- Carries the feed of a block plane's depth screw to the blade, both ways.
- Datum: blade underside at height 0; s measured from the cutting edge, set level with the sole.
- Runs in a channel 16.15 mm wide, between a floor at −3.65 and a sheet at −1.5. The channel ends at s 98.
- That sheet has a window 15 mm wide from s 75 to 96, which swings 5.5° each way about s 38.5.
- Blade: 2.3 mm thick, with a cross slot 4.15 mm long and 11 mm wide centred at s 86.2. Nothing may stand above the blade.
- Screw axis at −10.5. A 7.5 mm neck, 2.15 mm long from s 109.9, lies between 9.5 mm shoulders.
- Travel 5.8 mm forward, 4 mm back.
- Thrust: 100 N working, 545 N if forced against a stop.
- Lost motion must be small; 20,000 a year.

One folded sheet can reach from the neck to the blade: 2 mm DC01, stamped soft, then case-hardened and zinc plated. It leaves 0.15 mm of play in the 2.15 mm height and at the neck.

The guide is 16 mm wide to s 98, then narrows to a 13 mm tail bent down to the screw. An 8 mm hole rides on the neck. At 545 N the tail bends to 545 × 7.85 / 8.67 = 493 MPa, which soft DC01 wouldn't hold.

The lug is cut from the slide and folded upright on the centre line. It is 4 mm wide in the 4.15 mm slot and stops 0.2 mm below the blade's top. Under the blade it widens to an 8 mm root with 1 mm blends, and round-ended reliefs on each side keep the bend from tearing. The root is still the most stressed place and needs a load test.

The part in FreeCAD (millimetres):

```python
"""Depth slide."""

import math
import FreeCAD as App
import Part
from FreeCAD import Vector

DEPTH_AXIS = -10.5
SHEET = 1.5
K_FACTOR = 0.38
LUG_AT = 86.2
LUG_W = 4
LUG_TOP = 2.1
LUG_BEND = 1
ROOT_W, ROOT_ARC, ROOT_BLEND, ROOT_CORNER, RELIEF_W = 8, 75, 1, 0.8, 3  # the lug's root is this broad for so many degrees of its bend
SLIDE_END, SLIDE_W, SLIDE_T, SLIDE_BEND = 112, 13, 2, 1.5
SLIDE_X0, GUIDE_X1, GUIDE_W, SLIDE_HOLE, SLIDE_PLAY = 64, 98, 16, 8, 0.15
SLIDE_Z = -SHEET - SLIDE_PLAY - SLIDE_T


def prism(corners, bottom, top):
    """An upright prism over the corners (x, y, radius), each rounded to its radius."""
    points = [Vector(x, y, bottom) for x, y, _ in corners]
    arcs = []
    for i, (_, _, radius) in enumerate(corners):
        point = points[i]
        if radius == 0:
            arcs.append((point, None, point))
            continue
        back = (points[i - 1] - point).normalize()
        ahead = (points[(i + 1) % len(points)] - point).normalize()
        half = back.getAngle(ahead) / 2
        reach = radius / math.tan(half)
        middle = point + (back + ahead).normalize() * (radius / math.sin(half) - radius)
        arcs.append((point + back * reach, middle, point + ahead * reach))
    edges = []
    for i, (start, middle, end) in enumerate(arcs):
        if middle is not None:
            edges.append(Part.Arc(start, middle, end).toShape())
        edges.append(Part.LineSegment(end, arcs[(i + 1) % len(arcs)][0]).toShape())
    return Part.Face(Part.Wire(edges)).extrude(Vector(0, 0, top - bottom))


def bent(points, thickness, radius, width):
    """A sheet whose middle runs through the points, with that inside radius, and so wide to each side."""
    (x0, y0), (x1, _), (_, y1) = points
    half, outer = thickness / 2, radius + thickness
    turn = math.copysign(1, y1 - y0)
    corners = [
        (x0, y0 - turn * half, 0),
        (x1 + half, y0 - turn * half, outer),
        (x1 + half, y1, 0),
        (x1 - half, y1, 0),
        (x1 - half, y0 + turn * half, radius),
        (x0, y0 + turn * half, 0),
    ]
    return prism(corners, -width, width)


LUG_ROOT, LUG_FOLD = -LUG_BEND - SLIDE_T / 2, math.pi / 2 * (LUG_BEND + K_FACTOR * SLIDE_T)
LUG_FLAT = LUG_FOLD + LUG_TOP - SLIDE_Z - SLIDE_T - LUG_BEND


def slide_plan(end):
    """The slide from above: a broad guide, tapered to the tail."""
    side = [
        (SLIDE_X0, GUIDE_W / 2, 1.5),
        (GUIDE_X1, GUIDE_W / 2, 1.5),
        (GUIDE_X1 + 4, SLIDE_W / 2, 1.5),
        (end, SLIDE_W / 2, 0),
    ]
    return prism([(x, -y, r) for x, y, r in side] + side[::-1], -20, 20)


def lug_outline():
    """The broad root and the narrow tongue of the lug, about the shoulders between them."""
    side = [
        (ROOT_W / 2, -LUG_FLAT, 0),
        (ROOT_W / 2, 0, ROOT_CORNER),
        (LUG_W / 2, 0, ROOT_BLEND),
        (LUG_W / 2, LUG_FLAT, 0),
    ]
    return prism(side + [(-x, y, r) for x, y, r in side[::-1]], -LUG_FLAT, LUG_FLAT)


def lug_window():
    """The opening that the lug leaves in the slide, with a round-ended relief past the bend on each side of its root."""
    reliefs = [
        Part.makeCylinder(RELIEF_W / 2, -SLIDE_Z, Vector(LUG_AT + x, LUG_ROOT, SLIDE_Z))
        for x in (-(ROOT_W + RELIEF_W) / 2, (ROOT_W + RELIEF_W) / 2)
    ]
    half = ROOT_W / 2 + RELIEF_W
    opening = prism(
        [
            (LUG_AT - half, LUG_ROOT, 0),
            (LUG_AT + half, LUG_ROOT, 0),
            (LUG_AT + half, LUG_ROOT + LUG_FLAT, RELIEF_W),
            (LUG_AT - half, LUG_ROOT + LUG_FLAT, RELIEF_W),
        ],
        SLIDE_Z,
        0,
    )
    return opening.multiFuse(reliefs).removeSplitter()


mid, tail = SLIDE_Z + SLIDE_T / 2, SLIDE_END - SLIDE_T / 2
# The lug is coined upright on the centre line; its broad root and its bend lie under the blade, and its cut width fits the notch
lug = bent([(LUG_ROOT - 1, mid), (0, mid), (0, LUG_TOP)], SLIDE_T, LUG_BEND, ROOT_W / 2)
lug.Placement = App.Placement(Vector(LUG_AT, 0, 0), App.Rotation(Vector(1, 1, 1), 120))
outline = lug_outline()
outline.Placement = App.Placement(
    Vector(LUG_AT, LUG_ROOT, mid - LUG_ROOT),
    App.Rotation(Vector(1, 0, 0), ROOT_ARC),
)
lug = lug.common(outline)

tail_x = tail - SLIDE_T / 2
tail_left = Vector(tail_x, -SLIDE_W / 2, DEPTH_AXIS)
tail_right = Vector(tail_x, SLIDE_W / 2, DEPTH_AXIS)
tail_arc = Part.Arc(tail_left, Vector(tail_x, 0, DEPTH_AXIS - SLIDE_W / 2), tail_right)
tail_wire = Part.Wire([tail_arc.toShape(), Part.LineSegment(tail_right, tail_left).toShape()])
tail_end = Part.Face(tail_wire).extrude(Vector(SLIDE_T, 0, 0))
tail_hole = Part.makeCylinder(SLIDE_HOLE / 2, SLIDE_T, Vector(tail_x, 0, DEPTH_AXIS), Vector(1, 0, 0))

slide = bent([(SLIDE_X0, mid), (tail, mid), (tail, DEPTH_AXIS)], SLIDE_T, SLIDE_BEND, GUIDE_W)
slide.Placement = App.Placement(Vector(0, 0, 0), App.Rotation(Vector(1, 0, 0), 90))
slide = slide.common(slide_plan(SLIDE_END)).fuse(tail_end).removeSplitter()
slide = slide.cut(tail_hole).cut(lug_window()).fuse(lug).removeSplitter()

result = slide
Part.show(result)
```
